Needed: a heel for the bottom of a drone's landing leg, to grip the ground and keep metal off it.

The leg ends in two aluminium plates, each 2.5 mm thick, joined by a 5 mm round pin. At the pin their inner faces are 8.4 mm apart, and they close in slightly further down. The plates are about 16 mm wide at the pin and narrow toward their tips, which have 6 mm corner radii and end about 11.5 mm below the pin. The leg slopes outward at 23 degrees from the vertical, and the ground is 20 mm below the pin. The heel goes on while the leg is being assembled, before the second plate, and must not come off or turn afterwards.

A hard landing presses it with 300 N. It sees sun, rain and grit. 4,500 a year.

Sun and rain point to EPDM, compression moulded and parted at its middle plane.

The heel holds without glue or screws. The pin passes through a 5 mm hole, and each plate's tip stands in a recess of its own outline, so the rubber can't turn. Between the plates is a web 8.4 mm thick at the pin. The whole heel is 13.5 mm thick, which brings its sides flush with the plates' outer faces there.

Its body is 22 mm wide and follows the leg's 23 degree slope. The bottom is a half round of 11 mm radius, so it meets the ground in the same way where that slopes in the leg's own plane. About 8.5 mm of rubber lies below the metal tips. The outer edges are rounded to 1.2 mm.

The model, in FreeCAD:

```python
"""Foot. A rubber heel round the leg's pin; each side plate's tip stands in a recess of its own shape.

The origin is the middle of the pin, which runs along z; y points up and x outward."""

import math
import FreeCAD as App
import Part
from FreeCAD import Vector

AXIS_Z = 380                      # the leg's heights count from a level this far above the ground
LEG_T = 2.5                       # a leg then buckles at over twice the landing load
CLAMP_H = 15
LEG_TAPER = 0.03                  # each side plate leans in by this much a millimetre
LEG_LEAN = math.degrees(math.atan(LEG_TAPER))
HEAD_HALF, HEAD_TOP = 27, 21.5
LEG_INNER = [(-HEAD_HALF, HEAD_TOP), (-HEAD_HALF, -18), (-25, -80), (118, -373)]
LEG_OUTER = [(HEAD_HALF, HEAD_TOP), (28, -18), (26, -76), (131.5, -367)]
LEG_TIP_R = 6
FOOT_Z = -360
SPACER_D = 5
FOOT_W, FOOT_T, FOOT_TOP, FOOT_SPLAY, FOOT_EDGE = 22, 13.5, 12, 23, 1.2

X, Z = Vector(1, 0, 0), Vector(0, 0, 1)


def shin_edges(z):
    """Inner and outer edge of the leg below its knee."""
    return [x0 + (x1 - x0) * (z - z0) / (z1 - z0) for (x0, z0), (x1, z1) in (LEG_INNER[-2:], LEG_OUTER[-2:])]


def shin_middle(z):
    return (round(sum(shin_edges(z)) / 2), z)


UPRIGHT = App.Rotation(X, 90)
PLATE_PLACE = App.Placement(Vector(), App.Rotation(X, LEG_LEAN)) * App.Placement(Vector(0, -CLAMP_H, 0), UPRIGHT)
FOOT_PLACE = App.Placement(Vector(shin_middle(FOOT_Z)[0], 0, FOOT_Z), UPRIGHT)


def shin_plate(thickness):
    """The side plate below its knee, with its rounded tip."""
    points = [Vector(x, y, 0) for x, y in LEG_INNER[-2:] + LEG_OUTER[:-3:-1]]
    plate = Part.Face(Part.makePolygon(points + points[:1])).extrude(Vector(0, 0, thickness))
    corners = [e for e in plate.Edges
               if e.BoundBox.ZLength > thickness / 2 and e.CenterOfMass.y < FOOT_Z]
    return plate.makeFillet(LEG_TIP_R, corners)


below = (AXIS_Z + FOOT_Z - FOOT_W / 2) / math.cos(math.radians(FOOT_SPLAY))
r, bottom = FOOT_W / 2, -FOOT_T / 2
left, right = Vector(-r, -below, bottom), Vector(r, -below, bottom)
top_left, top_right = Vector(-r, FOOT_TOP, bottom), Vector(r, FOOT_TOP, bottom)
profile = Part.Wire([
    Part.Arc(left, Vector(0, -below - r, bottom), right).toShape(),
    Part.LineSegment(right, top_right).toShape(),
    Part.LineSegment(top_right, top_left).toShape(),
    Part.LineSegment(top_left, left).toShape(),
])
foot = Part.Face(profile).extrude(Vector(0, 0, FOOT_T))
foot = foot.makeFillet(FOOT_EDGE, [e for e in foot.Edges if e.BoundBox.ZLength < FOOT_T / 2])
foot.rotate(Vector(), Z, FOOT_SPLAY)

recess = shin_plate(2 * LEG_T).transformed((FOOT_PLACE.inverse() * PLATE_PLACE).toMatrix())
for side in range(2):
    foot = foot.cut(recess).mirror(Vector(), Z)
foot = foot.cut(Part.makeCylinder(SPACER_D / 2, 2 * FOOT_T, Vector(0, 0, -FOOT_T)))

result = foot
Part.show(result)
```
